- Lifting propeller for a heavy six-rotor drone; it turns clockwise seen from above.
- Duty: about 22 N at 6,000 rpm in hover, up to 50 N at full power, with up to 1.19 N m of torque.
- Seat: a flat face 24 mm across on the motor. Heights count from it.
- Shaft: 5.95 mm thick up to 11 mm, then M6 thread up to 23 mm. A lock nut 8 mm high with a 14 mm flange clamps the propeller.
- Drive: two 3 mm pins, opposite each other at 9 mm radius, stand 4 mm out of the seat.
- The next rotor's axis is 355 mm away, with a propeller of the same size.
- 900 a year, for dry outdoor use.

Twisted blades in these numbers call for moulding, in nylon with 30% glass for stiffness.

Three blades reach a radius of 164.6 mm, which leaves 26 mm to the neighbouring disc. The chord is 36 mm at radius 44, and about 15 at radius 155. Thickness falls from 4.2 mm at the root to 1 at the tip, as the bending does. The section is cambered, with a 0.5 mm trailing edge that the mould can fill.

The hub is 13 mm high: it covers the plain shaft, and the nut still has full thread. Torque puts 1.19 / (2 x 0.009) = 66 N on each pin. Eight like pockets at 9 mm radius let any opposite pair take the pins, and they core out the thick hub. Two of them go right through. The pockets have draft, and so has the hub's wall between the blades, above 2.8 mm. Under the blades only the lower mould half can form that wall, and there the same taper would run the wrong way: an undercut of up to 0.012 x 7.5 = 0.09 mm. So the wall under the blades narrows downward instead, from 12.34 mm radius below the leading edge to 12.22 at the seat, which still covers the motor's 24 mm face. The sides of this cut spread downward by 9 degrees or more, so that the mould halves close there without rubbing.

The bore is moulded 10 mm deep at 5.4 mm, then drilled through and reamed to 6, so that the propeller runs true. It is then balanced.

The model, in FreeCAD:

```python
"""Propeller CW."""

import math

import FreeCAD as App
import Part
from FreeCAD import Vector

DOWEL_R = 9
DOWEL_ANGLE = 30
HUB_D, HUB_H, HUB_BORE, BLADES = 25, 13, 6, 3
HUB_POCKETS, HUB_POCKET_D, HUB_POCKET_H, HUB_PARTING, HUB_DRAFT = 8, 3.6, 10, 2.8, 0.012
BLADE = (  # radius; y and z of the leading edge; y and z of the trailing edge; thickness
    (8, 8, 10, -8, 5, 4.2),
    (17, 12, 12.5, -11.2, 3.8, 4.2),
    (29, 16, 15.5, -13.5, 2, 4),
    (44, 18.2, 17, -14.5, 1.5, 3.6),
    (62, 19, 16.2, -13.7, 2.4, 3.2),
    (82, 18.7, 14.6, -11.9, 3.6, 2.8),
    (102, 17.3, 13, -9.9, 4.7, 2.4),
    (120, 15, 11.7, -8.3, 5.8, 2.1),
    (135, 12.9, 10.9, -7.1, 6.6, 1.8),
    (147, 11, 10.4, -6.2, 7.1, 1.6),
    (155, 9, 10.1, -5.7, 7.4, 1.5),
    (160, 6.4, 9.6, -5.4, 7.5, 1.3),
    (163, 2.9, 8.9, -5.3, 7.5, 1.1),
    (164.5, -1, 8.3, -5.2, 7.5, 1),
)
CAMBER, TRAILING_EDGE = 0.4, 0.5  # the first in thicknesses
UNDER_BLADE = ((8.3, 10.3), (0, 9), (-8.2, 5), (-10, 0), (10, 0))  # y and z of the hub's wall that the lower mould half forms; the first three lie inside the blade
ORIGIN, Z_AXIS = Vector(0, 0, 0), Vector(0, 0, 1)


def polar(radius, angle):
    """The point at that radius and angle."""
    return Vector(radius * math.cos(math.radians(angle)), radius * math.sin(math.radians(angle)), 0)


DOWELS = [polar(DOWEL_R, DOWEL_ANGLE + a) for a in (0, 180)]


def polygon(points):
    return Part.Face(Part.makePolygon(points + points[:1]))


def turned(points):
    """A lathe section (radius, z), revolved about z."""
    return polygon([Vector(r, 0, z) for r, z in points]).revolve(ORIGIN, Z_AXIS, 360)


def around(shape):
    """The shape at each of the blades."""
    return [shape.rotated(ORIGIN, Z_AXIS, 360 * k / BLADES) for k in range(BLADES)]


def aerofoil(row, hand, u):
    """A point of a blade's section. u runs from -1 at the trailing edge along the face, round the nose at 0, and back over the top to 1."""
    x, lead_y, lead_z, trail_y, trail_z, thickness = row
    along = u * u
    camber = 4 * CAMBER * thickness * along * (1 - along)
    half = 1.3 * thickness * u * (1 - along) + TRAILING_EDGE / 2 * u**3
    return Vector(x, hand * (lead_y + (trail_y - lead_y) * along), lead_z + (trail_z - lead_z) * along + camber + half)


def blade_section(row, hand):
    steps = [k / 6 for k in range(-6, 7)]
    points = [aerofoil(row, hand, u) for u in steps]
    curve = Part.BSplineCurve()
    curve.interpolate(Points=points, Parameters=steps)
    return Part.Wire([curve.toShape(), Part.makeLine(points[-1], points[0])])


def blade(hand):
    # solid, not ruled, not closed, degree up to 8
    return Part.makeLoft([blade_section(row, hand) for row in BLADE], True, False, False, 8)


def wall_relief(hand):
    """What the hub's wall loses under a blade, so that it narrows downward there and leaves the lower mould half."""
    top_r = HUB_D / 2 - HUB_DRAFT * (HUB_H - HUB_PARTING)
    relief = polygon([Vector(0, hand * y, z) for y, z in UNDER_BLADE]).extrude(Vector(HUB_D, 0, 0))
    core = Part.makeCone(top_r - HUB_DRAFT * HUB_H, top_r, HUB_H)
    return relief.cut(core.rotated(ORIGIN, Z_AXIS, 180))  # the cone's seam faces away from the blade


def propeller(hand):
    """Three blades on a bored hub. Its pockets are alike, so that any opposite two take the motor's drive pins; two go through."""
    blind = [polar(DOWEL_R, DOWEL_ANGLE + 360 * k / HUB_POCKETS) for k in range(HUB_POCKETS) if 2 * k % HUB_POCKETS]
    prop = turned([(HUB_BORE / 2, 0), (HUB_D / 2, 0), (HUB_D / 2, HUB_PARTING),
                   (HUB_D / 2 - HUB_DRAFT * (HUB_H - HUB_PARTING), HUB_H), (HUB_BORE / 2, HUB_H)])
    for relief in around(wall_relief(hand)):
        prop = prop.cut(relief)
    prop = prop.multiFuse(around(blade(hand))).removeSplitter()
    for spots, depth in ((DOWELS, HUB_H), (blind, HUB_POCKET_H)):
        for spot in spots:
            prop = prop.cut(Part.makeCone(HUB_POCKET_D / 2, HUB_POCKET_D / 2 - HUB_DRAFT * depth, depth, spot))
    return prop


hand = -1

result = propeller(hand)
Part.show(result)
```
